The arms and knives of a forestry harvester head turn on ground pins 40 mm in diameter. One end of each pin is held in a deck of the welded frame, a plate 15 mm thick. This part gives the pin its seat there.

- The pin stands square to the plate and must line up with a second seat in another deck.
- Radial load: up to 50 kN, in shocks.
- A keeper plate lies on the deck's upper face across the pin's end, so nothing may stand above that face.
- Below the deck a hub turns on the pin. Its bush has a flange 58 mm across, which needs a flat face to run beside.
- That flange begins 50.5 mm below the deck's upper face.
- Snow, mud and grease.
- 300 a year.

In the 15 mm plate alone, 50 kN would press on the pin with 50,000 / (40 x 15) = 83 MPa and soon hammer the hole wide. A seat 50 mm long brings that down to 25 MPa.

The boss is turned from S355 hollow bar, which welds readily and needs little boring. A spigot 65 mm in diameter and 15 mm long fills the plate's thickness, so the top stays flush for the keeper. Below it a shoulder of 75 mm seats against the underside. That sets depth and squareness before welding, and gives the weld a corner to lie in. The shoulder's lower end is also wide enough for the 58 mm flange.

Welding pulls the decks about, so the 40 mm bore is finished afterwards, bored in line with its partner; a reamer would only follow the hole as it lies. The model shows it finished; before welding it is turned to only 36 mm, which leaves the boring bar 2 mm a side. The edges at both ends have 1 mm chamfers.

The model, in CadQuery:

```python
"""Pin boss, upside down: z runs down from the deck's upper face."""

import cadquery as cq

PLATE = 15
BIG_PIN = 40
BOSS_D = 65
BOSS_L = 50
SHOULDER_D = 75

shoulder = BOSS_L - PLATE
length = BOSS_L

b, r, rim, seat = BIG_PIN / 2, BOSS_D / 2, SHOULDER_D / 2, length - shoulder

# A profile (radius, z) revolved about z.
result = (
    cq.Workplane("XZ")
    .polyline([
        (b + 1, 0), (r - 1, 0), (r, 1), (r, seat), (rim, seat),
        (rim, length - 1), (rim - 1, length), (b + 1, length), (b, length - 1), (b, 1),
    ])
    .close()
    .revolve(360, (0, 0, 0), (0, 1, 0))
)
```
